A servo motor drives a robot's wrist gearing at up to 4,000 rpm, and we need its pinion. Distances run from the motor's flange face.

The 28 mm shaft ends at 30 mm. In its end is a socket with a 1:10 taper, 18 mm across at the mouth and 32 deep; an M8 thread, 19 long, lies below it. The driven wheel has 95 teeth of module 1.5, 20°, shifted by −0.3, from 33 to 53 mm. Its centre is 81.75 mm away, and the mesh has 0.06 mm of backlash. Pinion and motor go in together through a 36 mm hole.

Motor and brake give up to 38 N m, in either direction. It runs in oil, and the pinion must be replaceable without scrapping the motor. Two go into each robot, so 600 a year.

The centre distance leaves 14 teeth, too few to bore out for a 28 mm shaft: the root circle is only 18.15 mm across. So the pinion goes into the shaft, not over it. Its shank has the same 1:10 taper, 30 mm long and 18.03 mm at the mouth, just under the roots.

An M8 × 70 screw of class 12.9 through a 9 mm hole draws it in. With 25 kN the taper holds about 140 N m by friction, against 38, and needs no key. Some 4.6 mm of steel remains between hole and tooth root. The taper still grips when the screw is out: two forked wedges, driven into the 2 mm gap between shaft end and teeth, then force the pinion off with some 10 kN.

The teeth run from 32 to 54 mm, 1 mm past the wheel on each side, and are shifted by +0.3 to keep their roots thick. The tips measure 24.9 mm, so the pinion passes the 36 mm hole. It is turned from 16MnCr5, drilled from both ends, hobbed and case-hardened. Hardening warps it by a few hundredths, so the taper is then ground, as its contact carries the torque, and last the flanks, true to the taper, to keep the backlash.

CAD program (build123d, mm):

```python
"""Motor pinion."""

import math
from typing import NamedTuple
from build123d import *

WAYS = {"+x": (1, 0, 0), "-x": (-1, 0, 0), "+y": (0, 1, 0), "-y": (0, -1, 0), "+z": (0, 0, 1), "-z": (0, 0, -1)}
PITCH = {3: 0.5, 4: 0.7, 5: 0.8, 6: 1, 8: 1.25, 10: 1.5, 12: 1.75, 16: 2}
CLEARANCE = {3: 3.4, 4: 4.5, 5: 5.5, 6: 6.6, 8: 9, 10: 11, 12: 13.5, 16: 17.5}


def polar(r, angle, centre=(0, 0)):
    return centre[0] + r * math.cos(math.radians(angle)), centre[1] + r * math.sin(math.radians(angle))


def ring(r, count, start=0, centre=(0, 0)):
    return [polar(r, start + 360 * k / count, centre) for k in range(count)]


def point(axis, level, spot=(0, 0)):
    """A spot is (y, z) across x, (x, z) across y and (x, y) across z."""
    u, v = spot
    return {"x": (level, u, v), "y": (u, level, v), "z": (u, v, level)}[axis[-1]]


def sign(side):
    return 1 if side[0] == "+" else -1


class Seat(NamedTuple):
    """A round machined face or bore, open toward side; lead is the chamfer at its mouth, island the diameter of a stud that stays in its middle."""
    side: str
    floor: float
    spot: tuple
    d: float
    deep: float
    lead: float = 0
    island: float = 0


class Flat(NamedTuple):
    """A milled face between two corners, open toward side."""
    side: str
    floor: float
    low: tuple
    high: tuple
    deep: float = 6


class Keyway(NamedTuple):
    """A DIN 6885 keyway in the +x side of a shaft, from z = start to end."""
    floor: float
    wide: float
    start: float
    end: float


class Drill(NamedTuple):
    """A hole that is drilled, tapped (deep is the thread's length) or reamed."""
    at: tuple
    out: tuple
    d: float
    deep: float
    kind: str = "drill"
    through: bool = False
    fine: float = 0

    @property
    def pitch(self):
        return self.fine or PITCH[self.d]

    @property
    def core(self):
        return {"drill": self.d, "ream": self.d - 0.2}.get(self.kind) or round(self.d - self.pitch + 0.01, 1)

    @property
    def drilled(self):
        return self.deep + (0 if self.through or self.kind == "drill" else 2 if self.kind == "ream" else 2 * self.pitch)


def drills(side, level, spots, d, deep, kind="drill", through=False, fine=0):
    return [Drill(point(side, level, spot), WAYS[side], d, deep, kind, through, fine) for spot in spots]


class Screws(NamedTuple):
    """A set of socket screws: their heads bear at level, on that side of a grip of plates."""
    d: int
    length: float
    grip: float
    side: str
    level: float
    spots: list

    def clear(self, above=0):
        return drills(self.side, self.level + sign(self.side) * above, self.spots, CLEARANCE[self.d], self.grip + above, through=True)

    def tapped(self, through=0):
        deep = through or self.length - self.grip + 2 * PITCH[self.d]
        return drills(self.side, self.level - sign(self.side) * self.grip, self.spots, self.d, deep, "tap", bool(through))

    def seats(self, d, deep):
        return [Seat(self.side, self.level, spot, d, deep) for spot in self.spots]


class Teeth(NamedTuple):
    """Involute spur teeth, 20 degrees, from z = start to end."""
    module: float
    count: int
    shift: float
    start: float
    end: float
    thinned: float = 0.025  # half the backlash of its mesh

    @property
    def r(self):
        return self.module * self.count / 2

    @property
    def tip(self):
        return self.r + self.module * (1 + self.shift)

    @property
    def root(self):
        return self.r - self.module * (1.25 - self.shift)


class Motor(NamedTuple):
    """A servo motor with brake and resolver: flange on z = 0, shaft toward +z; longer is what its stack of laminations adds to the length of the basic size."""
    name: str
    square: float
    corner: float
    plate: float
    spigot: float
    holes: float
    screw: int
    body: float
    length: float
    shaft: float
    reach: float
    kg: float
    longer: float = 0

    def z(self, share):
        """The level at a share of the basic length; the stack lies in its front half."""
        return -share * self.length - self.longer * (share > 0.5)

    def screws(self, side, face, centre, length, turn=0):
        return Screws(self.screw, length, self.plate, side, face + sign(side) * self.plate, ring(self.holes / 2, 4, 45 + turn, centre))


WRIST_MOTOR = Motor("AC servo motor 3.9 kW, 18.5 N m, 4000 rpm, with 24 V 25 N m brake, resolver and thermistor", 130, 82, 12, 110, 145, 8, 130, 220, 28, 30, 19, 40)
PINION_SOCKET, PINION_TAPER, PINION_SHANK, PINION_FIT, PINION_SCREW = (18, 32), 1 / 10, 30, 0.03, (8, 70)  # the socket: diameter at the mouth, depth
MOTOR_PINION_TEETH = Teeth(1.5, 14, 0.3, 32, 54, 0.03)
PINION_NECK = (PINION_SOCKET[0] + PINION_FIT) / 2
MOTOR_PINION = [(0, WRIST_MOTOR.reach - PINION_SHANK), (PINION_NECK - PINION_TAPER * PINION_SHANK / 2, WRIST_MOTOR.reach - PINION_SHANK, 0.5), (PINION_NECK, WRIST_MOTOR.reach), (PINION_NECK, MOTOR_PINION_TEETH.start),
                (MOTOR_PINION_TEETH.tip, MOTOR_PINION_TEETH.start), (MOTOR_PINION_TEETH.tip, MOTOR_PINION_TEETH.end), (0, MOTOR_PINION_TEETH.end)]
CUT = Mode.SUBTRACT


def outline(corners):
    """A closed sketch through corners (u, v) or (u, v, radius)."""
    spots, ends = [Vector(c[0], c[1]) for c in corners], []
    for k, corner in enumerate(corners):
        back, ahead = (spots[k - 1] - spots[k]).normalized(), (spots[(k + 1) % len(spots)] - spots[k]).normalized()
        leg = corner[2] / math.tan(math.radians(back.get_angle(ahead)) / 2) if len(corner) > 2 else 0
        ends.append((spots[k] + back * leg, -back, spots[k] + ahead * leg))
    return joined(ends)


def belt(circles, inset=0):
    """A sketch drawn anticlockwise round circles (u, v, r), as a belt runs; a negative radius bends it inward."""
    spans = []
    for (u0, v0, r0), (u1, v1, r1) in zip(circles, circles[1:] + circles[:1]):
        turn = math.degrees(math.atan2(v1 - v0, u1 - u0) + math.asin((r0 - r1) / math.hypot(u1 - u0, v1 - v0))) - 90
        spans.append((Vector(polar(r0 - inset, turn, (u0, v0))), Vector(polar(r1 - inset, turn, (u1, v1)))))
    return joined([(before[1], before[1] - before[0], after[0]) for before, after in zip(spans[-1:] + spans, spans)])


def joined(bends):
    """A face from bends (start, direction, end) and the straights between them."""
    edges = []
    for (start, way, end), (following, _, _) in zip(bends, bends[1:] + bends[:1]):
        if (end - start).length > 1e-6:
            edges.append(Edge.make_tangent_arc(start, way, end))
        edges.append(Edge.make_line(end, following))
    return Face(Wire(edges))


def oblong(low, high, r=0):
    corners = [(low[0], low[1]), (high[0], low[1]), (high[0], high[1]), (low[0], high[1])]
    return outline([(*c, r) for c in corners] if r else corners)


def slot(a, b, r):
    return belt([(*a, r), (*b, r)])


def chamfered(profile):
    """The points of a turned profile whose corners are (r, z) or (r, z, chamfer)."""
    points = []
    for k, corner in enumerate(profile):
        if len(corner) == 2:
            points.append(corner)
            continue
        for other in (profile[k - 1], profile[(k + 1) % len(profile)]):
            share = corner[2] / math.dist(corner[:2], other[:2])
            points.append(tuple(c + (o - c) * share for c, o in zip(corner[:2], other[:2])))
    return points


def across(axis, level):
    """The sketch plane across an axis."""
    return {"x": Plane.YZ.offset(level), "y": Plane.XZ.offset(-level), "z": Plane.XY.offset(level)}[axis[-1]]


def facing(at, out):
    """The plane at a point whose z points out."""
    out = Vector(out).normalized()
    return Plane(Vector(at), x_dir=Vector(0, 1, 0) if abs(out.X) > 1e-6 else Vector(1, 0, 0), z_dir=out)


def prism(sketch, axis, start, end, mode=Mode.ADD):
    extrude(across(axis, start) * sketch, end - start, dir=WAYS["+" + axis], mode=mode)


def spin(profile, axis="z", spot=(0, 0), mode=Mode.ADD):
    """A revolve of corners (r, level) or (r, level, radius)."""
    origin, way = point(axis, 0, spot), Vector(WAYS["+" + axis])
    radial = Vector(0, 0, -1) if axis != "z" else Vector(1, 0, 0)
    revolve(Plane(origin, x_dir=radial, z_dir=radial.cross(way)) * outline(profile), Axis(origin, way), mode=mode)


def tool(cut):
    """The room that a seat, flat, keyway or hole takes out."""
    if isinstance(cut, Flat):
        return Solid.extrude(across(cut.side, cut.floor) * oblong(cut.low, cut.high), Vector(WAYS[cut.side]) * cut.deep)
    if isinstance(cut, Keyway):
        return Solid.extrude(across("x", cut.floor) * slot((0, cut.start + cut.wide / 2), (0, cut.end - cut.wide / 2), cut.wide / 2), (cut.wide, 0, 0))
    r = cut.d / 2
    if isinstance(cut, Seat):
        place = facing(point(cut.side, cut.floor, cut.spot), WAYS[cut.side])
        profile = [(0, 0), (r, 0), (r, cut.deep - cut.lead), *([(r + cut.lead, cut.deep)] if cut.lead else []), (0, cut.deep)]
        if stud := cut.island / 2:
            profile = [(stud, 0), (r, 0), (r, cut.deep), *([(stud - cut.lead, cut.deep)] if cut.lead else []), (stud, cut.deep - cut.lead)]
    else:
        place, core = facing(cut.at, cut.out), cut.core / 2
        step = [(core, -cut.deep), (core, -cut.drilled)] if cut.drilled > cut.deep else []
        profile = [(0, 0), (r, 0), (r, -cut.deep), *step, (0, -cut.drilled - (0 if cut.through else core * math.tan(math.radians(31))))]
    return place.location * Solid.revolve(Plane.XZ * outline(profile), 360, Axis.Z)


def machine(cuts):
    """Seats and faces first, then the holes."""
    for holes in (False, True):
        if tools := [tool(cut) for cut in cuts if isinstance(cut, Drill) == holes]:
            add(tools, mode=CUT)


def toothed(gear, over=0):
    """The outline of a spur gear, with a tooth on +x."""
    pressure = math.radians(20)
    base, tip = gear.r * math.cos(pressure), gear.tip + over
    half = (math.pi / 2 + 2 * gear.shift * math.tan(pressure) - gear.thinned / gear.module) / gear.count + math.tan(pressure) - pressure
    start = max(base, gear.root)
    flank = [(r, math.degrees(half - math.tan(a := math.acos(base / r)) + a)) for r in (start, start + 0.4 * (tip - start), tip)]
    fillet = math.degrees(0.35 * gear.module / gear.root) if base > gear.root else 0
    foot, edges = flank[0][1] + fillet, []
    for k in range(gear.count):
        middle, following = 360 * k / gear.count, 360 * (k + 1) / gear.count
        up, down = [Vector(polar(r, middle - a)) for r, a in flank], [Vector(polar(r, middle + a)) for r, a in flank[::-1]]
        feet = [Vector(polar(gear.root, a)) for a in (middle - foot, middle + foot, following - foot)]
        tooth = [Edge.make_three_point_arc(*up), Edge.make_line(up[2], down[0]), Edge.make_three_point_arc(*down)]
        if fillet:
            knees = [Vector(polar(gear.root + 0.14 * gear.module, middle + way * (flank[0][1] + fillet / 3))) for way in (-1, 1)]
            tooth = [Edge.make_three_point_arc(feet[0], knees[0], up[0]), *tooth, Edge.make_three_point_arc(down[2], knees[1], feet[1])]
        edges += tooth
        edges.append(Edge.make_line(feet[1], feet[2]))
    return Face(Wire(edges))


MOTOR_PINION_CUTS = [Drill((0, 0, MOTOR_PINION_TEETH.end), WAYS["+z"], CLEARANCE[PINION_SCREW[0]], MOTOR_PINION_TEETH.end - MOTOR_PINION[0][1], through=True)]
profile = MOTOR_PINION
cuts = MOTOR_PINION_CUTS
teeth = [MOTOR_PINION_TEETH]
keyway = None

with BuildPart() as piece:
    spin(chamfered(profile))
    for gear in teeth:
        prism(Face(Wire.make_circle(gear.tip + 2), [toothed(gear, 0.1).outer_wire()]), "z", gear.start, gear.end, CUT)
    if keyway:
        prism(oblong((0, -keyway[0] / 2), (keyway[1], keyway[0] / 2)), "z", min(c[1] for c in profile), max(c[1] for c in profile), CUT)
    machine(cuts)

result = piece.part
```
